This rotor core turns suction flow into drive for a pool cleaner. Measure from the middle of its length, along its axis.

- Six loose vanes, 48.6 mm long, hinge on it at 19 mm radius. Each has a round root of 5.8 mm and a 2 mm blade. It must swing 60 degrees: from 20 degrees behind the radius (open, against a stop) to 80 (folded).
- Chamber walls at ±25.2, with 18.6 mm holes.
- Two ball bearings, 15 x 24 x 5 mm, from 27.6 to 32.6 on each side.
- Right: it drives a 53-tooth gear, module 1, 32.5 mm away, lying from 35.6 to 50.6.
- Left: it drives a 32-tooth gear, module 1, 22 mm away, from 36.2 to 41.8. Another gear begins at 43.2.
- A 6 mm steel shaft that doesn't turn enters the left end as far as 14, and the rotor carries its end.
- 350 rpm, counterclockwise as seen from the left; 0.32 N m stalled. Flooded, sandy, no grease.
- 20,000 a year.

The gear distances settle a 12-tooth pinion at each end. Making them part of the rotor saves two joints in the torque path, so the whole piece is acetal, which runs wet without grease.

The mould parts through a 2.4 mm web in the middle. Each mould half forms one pinion and half of every groove, and the grooves widen toward the ends so they release. The drum is hollow behind them, with a 2 mm wall.

Each groove is 6.2 mm across with a mouth of about 4.7 mm, so the 5.8 mm root can only slide in from the end. One lip of the mouth stops the open vane.

Stalled, the right pinion carries 0.32 / 0.006 = 53 N over 7.2 mm of shared face, about 30 MPa at the root. If the left gear jams instead, the left pinion carries the same force over 5.6 mm, about 39 MPa.

Six small ribs on each neck stop the bearing at 27.6. The left bore must run true on the shaft for 29 mm, so it is cored small and then drilled to 6.2 mm.

The model, in FreeCAD:

```python
"""Turbine hub. A grooved drum on a web, with the seat of a 6802 bearing and a pinion at each end."""

import math
import FreeCAD as App
import Part
from FreeCAD import Vector

DRAFT = 0.6
SLOPE = math.tan(math.radians(DRAFT))
PLAY = 0.2
LAND = 2.9  # the straight part of a moulded seat
PIVOT_X = -5
PINION = 12
BACKLASH = 0.22
ROTOR_HALF, ROTOR_END, ROTOR_WEB, ROTOR_BEARING, ROTOR_SHOULDER_R = 24.3, 42.8, 2.4, 27.6, 8.6
VANES = 6
VANE_ROOT_R = 19
VANE_BEAD = 5.8
VANE_THICK = 2
VANE_LEAN = 20
VANE_FOLD = 60
SHAFT_D = 6
SHAFT_FROM = 9
WHEEL_BEARING = (15, 24, 5)
TURBINE_BEARING = WHEEL_BEARING
ORIGIN, Z_AXIS = Vector(0, 0, 0), Vector(0, 0, 1)


def polar(r, degrees, about=(0, 0)):
    return (about[0] + r * math.cos(math.radians(degrees)), about[1] + r * math.sin(math.radians(degrees)))


def outline(points, z):
    """A wire at height z through corners (u, v); an entry [(u, v)] is a point on an arc between its neighbours."""
    edges, count = [], len(points)
    for k, a in enumerate(points):
        if not isinstance(a, list):
            b = points[(k + 1) % count]
            if isinstance(b, list):
                c = points[(k + 2) % count]
                edges.append(Part.Arc(Vector(*a, z), Vector(*b[0], z), Vector(*c, z)).toShape())
            else:
                edges.append(Part.LineSegment(Vector(*a, z), Vector(*b, z)).toShape())
    return Part.Wire(edges)


def turned(points):
    """A half section (radius, height), revolved about the Z axis."""
    corners = [Vector(x, 0, z) for x, z in points]
    return Part.Face(Part.makePolygon(corners + corners[:1])).revolve(ORIGIN, Z_AXIS, 360)


def drafted(shape, start, end, slope=SLOPE):
    """An extrusion that narrows by its draft; shape(d) gives the outline moved outward by d."""
    return Part.makeLoft([outline(shape(0), start), outline(shape(-slope * abs(end - start)), end)], True, True)


def rib(x0, x1, y0, y1, start, end, slope=SLOPE):
    """A block that narrows by its draft from start to end."""
    return drafted(lambda d: [(x1 + d, y1 + d), (x0 - d, y1 + d), (x0 - d, y0 - d), (x1 + d, y0 - d)], start, end, slope)


def peg(d, start, end):
    """A round boss or cored hole, d across at start, that narrows by its draft toward end."""
    height = abs(end - start)
    return Part.makeCone(d / 2, d / 2 - SLOPE * height, height, Vector(0, 0, start), Vector(0, 0, math.copysign(1, end - start)))


def teeth(count, tip=0.8, root=1.25, thin=BACKLASH / 2):
    """Involute teeth of module 1 and 20 degrees, one on +u."""
    pitch, pressure = count / 2, math.radians(20)
    base = pitch * math.cos(pressure)
    low, high = pitch - root, pitch + tip

    def half(r):
        a = math.acos(base / max(r, base))
        return math.degrees((math.pi / 2 - thin) / count + math.tan(pressure) - pressure - math.tan(a) + a)

    start, points = max(low, base), []
    flank = [start, (start + high) / 2, high]
    for k in range(count):
        turn = 360 * k / count
        up, down = ([polar(r, turn + way * half(r)) for r in flank] for way in (-1, 1))
        foot = [[polar(low, turn + way * half(low))] if low < base - 0.05 else [] for way in (-1, 1)]
        points += [*foot[0], up[0], [up[1]], up[2], down[2], [down[1]], down[0], *foot[1]]
    return points


def pinion_teeth(d=0.0):
    return teeth(PINION, 1 + d, 1.25 - d, BACKLASH / 2 - 2 * d)


def tooth_lead(end, way):
    """The chamfer that leads a pinion's teeth into their mate."""
    tip = PINION / 2 + 1
    return turned([(tip - 1, end), (tip + 0.3, end), (tip + 0.3, end - way * 1.3)])


RUNNING_D, DRILL_POINT = SHAFT_D + PLAY, 118
GROOVES = [360 * k / VANES for k in range(VANES)]
GROOVE_R, GROOVE_LIP, DRUM_SKIN = VANE_BEAD / 2 + PLAY, 1.6, 2


def rotor_drum(d):
    """The drum's section, with a keyhole for each vane. Its front lip stops the open vane; the folded one lies on the flat behind it."""
    r, w, points = GROOVE_R - d, VANE_THICK / 2 + 0.05 - d, []
    half = math.degrees(math.asin(w / r))
    for a in GROOVES:
        centre, opened, folded = polar(VANE_ROOT_R, a), a - VANE_LEAN, a - VANE_LEAN - VANE_FOLD
        aft, fore = polar(r, folded - half, centre), polar(r, opened + half, centre)
        lip = polar(GROOVE_LIP + 2.2 * d, opened, fore)
        points += [polar(GROOVE_LIP + 1.5 * d, folded, aft), aft, [polar(r, a + 130, centre)], fore, lip, polar(2 + 2.5 * d, opened + 100, lip)]
    return points


def rotor_hollow(d):
    """The room within the drum's wall, which bulges round each groove."""
    return [p for a in GROOVES for centre, r in [(polar(VANE_ROOT_R, a), GROOVE_R + DRUM_SKIN - d)]
            for p in (polar(r, a - 120 + 20 * d, centre), [polar(r, a + 180, centre)], polar(r, a + 101 - 20 * d, centre))]


BORE_FLOOR = SHAFT_FROM - PIVOT_X - 0.3  # of the hole in the left neck, which carries the end of the turbine shaft


def rotor_cores():
    """The hollows of the right and the left neck; they meet behind the shaft's end."""
    return [peg(RUNNING_D + 0.6, -ROTOR_END, BORE_FLOOR - 2), peg(RUNNING_D - 0.5, ROTOR_END, BORE_FLOOR - 2)]


r, seat, cheek = TURBINE_BEARING[0] / 2 + 0.03, ROTOR_BEARING + LAND, ROTOR_BEARING + TURBINE_BEARING[2] + 0.8
bore = RUNNING_D / 2
point = BORE_FLOOR - bore / math.tan(math.radians(DRILL_POINT / 2))

hub = drafted(rotor_drum, 0, ROTOR_HALF)
hub = hub.cut(drafted(rotor_hollow, ROTOR_HALF, ROTOR_WEB / 2))
# The neck, with ribs that stop the bearing's inner ring
neck = turned([(0, 0), (r + 0.3, 0), (r, ROTOR_BEARING), (r, seat), (r - 0.06, cheek - 0.5), (r - 0.4, cheek), (0, cheek)])
hub = hub.fuse(neck).removeSplitter()
stop = rib(r - 1, ROTOR_SHOULDER_R, -0.7, 0.7, ROTOR_BEARING, 0, slope=-SLOPE)
hub = hub.fuse([stop.rotated(ORIGIN, Z_AXIS, a) for a in GROOVES]).removeSplitter()
pinion = drafted(lambda d: pinion_teeth(d + 0.07), cheek, ROTOR_END)
hub = hub.fuse(pinion.cut(tooth_lead(ROTOR_END, 1))).removeSplitter()
hub = hub.fuse(hub.mirror(ORIGIN, Z_AXIS)).removeSplitter()
# Both necks are cored, and the left one is drilled
for core in rotor_cores():
    hub = hub.cut(core)
hub = hub.cut(turned([(0, point), (bore, BORE_FLOOR), (bore, ROTOR_END - 0.4), (bore + 0.4, ROTOR_END), (0, ROTOR_END)]))

result = hub.removeSplitter()
Part.show(result)
```
